Battery trays and equipment plates in a boat's hulls must stand clear of bilge water and be screwed down without piercing the bottom. Four cross pieces in each hull carry them: 200 a year.

- They lie on the hull's flat ASA floor, where about 100 mm is free across the hull.
- Tray or plate: 10 to 15 mm above the floor, the same height everywhere, held to each piece by two 3.5 mm tapping screws 70 mm apart. The screws reach up to 10.8 mm below the underside of what they hold.
- Under the equipment plates, one M3 screw tip may come through 12 mm to one side of the middle and 2 mm aft of the centre line. In the other hull it is on the opposite side. It must not touch.
- When the boat hits the bank, a battery pushes its tray with 620 N fore and aft, shared by two pieces.
- Damp, 5 to 42 °C.

With 200 a year and a plain block to make, I saw the bearer from ABS bar, 15 by 12 mm, and drill it in a jig. ABS bonds to the ASA floor and holds tapping screws.

The length is 90 mm, which fits the free width and leaves 10 mm beyond each screw. The height of 12 mm keeps the gear out of a little bilge water, and the longest screw, at 10.8 mm, ends 1.2 mm above the floor.

Two 2.8 mm pilot holes, 70 mm apart, take the screws. Two 4.5 mm holes, 12 mm either side of the middle and 2 mm off the centre line, give room to the M3 tip. With one on each side, a single bearer suits both hulls and all four places, as long as these holes lie aft of its centre line. Turned end for end, they miss the tip by 4 mm and it touches, so I mark the aft edge in the jig.

In a collision each bearer takes 310 N. Over a glued face of 90 × 15 mm less the holes, about 1,300 mm², that is 0.24 MPa of shear. The push comes 12 mm above the glue, so it also tilts the bearer: 310 N × 12 mm over 90 × 15² / 6 mm³ is about 1.1 MPa of pull at the edge of the glue. A methacrylate adhesive for ABS and ASA, good for 5 MPa or more, holds both.

The part in CadQuery (millimetres):

```python
"""Bearer. x runs across the hull, y aft and z up; the origin is the block's centre, 6 mm above its glued face."""

import cadquery as cq

BEARER = (90, 15, 12)
BEARER_Y = (-208, -38, 6, 210)
BEARER_PITCH = 70
FUSE_AT = (-12, 28)
FUSE_EARS = ((0, -20), (0, 20))
CLEAR = {3: 3.4, 4: 4.5, 5: 5.5, 6: 6.6}
PILOT = {2.9: 2.3, 3.5: 2.8}
SIDES = (1, -1)  # port, starboard
BEARER_RELIEFS = [(side * FUSE_AT[0], FUSE_AT[1] + FUSE_EARS[0][1] - BEARER_Y[2]) for side in SIDES]  # under the fuse block's fore screw


def make_bearer():
    return (
        cq.Workplane("XY")
        .box(*BEARER)
        .faces(">Z")
        .workplane()
        .rarray(BEARER_PITCH, 1, 2, 1)
        .hole(PILOT[3.5])
        .faces(">Z")
        .workplane()
        .pushPoints(BEARER_RELIEFS)
        .hole(CLEAR[4])
    )


result = make_bearer()
```
